In a toy robot's pelvis, this piece links two swinging legs so that one goes back as the other goes forward. It turns on a fixed post of 6.6 mm in a gap 4.3 mm deep; level with the post and centred 9.65 mm to each side, an acetal fork with a gap of 7.1 mm moves up and down by 2.9 mm as its leg swings 13 degrees, with up to 28 N, and fixed plates stand 11.5 mm from the post's axis on both sides. A coil spring, 5 mm across and 10 mm long as fitted, lies crosswise 12 mm above the post, half sunk in the fixed wall ahead, and must centre the piece with 5 to 9 N; 100,000 are needed a year.

Nylon runs well against the acetal forks, and one moulding gives the bearing, both arms and the spring's seat.

- The plate is 4 mm thick in the 4.3 mm gap. The bore is 6.84 mm, for free running on the post.
- Each arm ends in part of a 7 mm ball. A flat end would bind, as the fork tilts with the leg while the arm tilts crosswise to it. The balls are trimmed to a radius of 11.35 mm about the post, so they clear the side plates at every angle.
- The arms are 4.6 mm high. With 28 N at 3.2 mm from the hub, they see 28 × 3.2 / 14.1 = 6 MPa.
- A tail rises from the 13 mm hub and holds a pocket 10 mm long and 2.6 mm deep, which takes the other half of the spring. Turning either way moves one end of the pocket against the spring, so a single spring centres both directions.

The part in OpenSCAD (millimetres):

```openscad
/*
Rocker. The origin is on the post's axis, midway through the plate; y is up, and +z points ahead, to the wall that holds half of the spring.
*/

$fn = 96;

eps = 0.1;

PLAY = 0.15;  // a side, between mouldings that run on each other
LEAD_IN = 0.3;  // chamfer where one piece enters another
HIP_Z = 104;
HIP_HUB_X = [11.5, 20.1];
LEVER_X = HIP_HUB_X[0] - PLAY;
LEVER_T = 3.4;
ROCKER_T = 4;
ROCKER_ARM = LEVER_X - LEVER_T / 2;
ROCKER_BALL_D = 7;
ROCKER_HUB_D = 13;
ROCKER_POST_D = 6.6;
ROCKER_NECK = 4.6;
ROCKER_TAIL = [[0, 4], [4.2, 4], [4.6, 7], [6.3, 9.2], [6.3, 16], [3.5, 16.9], [0, 16.9]];
CENTRING_SPRING_OUTER = 5;
CENTRING_SPRING_FITTED_LENGTH = 10;
CENTRING_Z = HIP_Z + 12;

// A symmetric outline from its right half, which begins and ends on x = 0.
function whole(half) = concat(
    half,
    [for (k = [len(half) - 2 : -1 : 1]) [-half[k][0], half[k][1]]]
);

// Cutter for the lead-in of a seat of this size, centred on the z axis, that opens upward at z = 0.
module flare(seat, size = LEAD_IN, high = 2 * LEAD_IN) {
    over = eps * size / high;
    small = [seat[0] - 2 * over, seat[1] - 2 * over];
    large = [seat[0] + 2 * (size + over), seat[1] + 2 * (size + over)];
    translate([0, 0, -high - eps])
        linear_extrude(height = high + 2 * eps, scale = [large[0] / small[0], large[1] / small[1]])
            square(small, center = true);
}

// Half of the centring spring's window, sunk into the face at z = 0, with its lead-in.
// Its top is higher, as the rocker's end of the spring rises on an arc.
module spring_pocket() {
    r = CENTRING_SPRING_OUTER / 2 + 0.2;
    window = [CENTRING_SPRING_FITTED_LENGTH, 2 * r + 1];
    deep = CENTRING_SPRING_OUTER / 2 + 0.1;
    translate([0, CENTRING_Z + 0.5, 0]) {
        translate([-window[0] / 2, -window[1] / 2, -deep])
            cube([window[0], window[1], deep + eps]);
        flare(window);
    }
}

module rocker_pocket() {
    translate([0, -HIP_Z, ROCKER_T / 2])
        spring_pocket();
}

module rocker() {
    difference() {
        union() {
            linear_extrude(height = ROCKER_T, center = true) {
                circle(d = ROCKER_HUB_D);
                square([2 * ROCKER_ARM, ROCKER_NECK], center = true);
                polygon(whole(ROCKER_TAIL));
            }
            // crowned ends, which lie in the forks and turn clear of the hip plates
            for (side = [1, -1])
                intersection() {
                    translate([side * ROCKER_ARM, 0, 0])
                        sphere(d = ROCKER_BALL_D);
                    cylinder(r = LEVER_X, h = ROCKER_T, center = true, $fn = 192);
                }
        }
        cylinder(r = ROCKER_POST_D / 2 + 0.12, h = 2 * ROCKER_T, center = true);
        rocker_pocket();
    }
}

rocker();
```
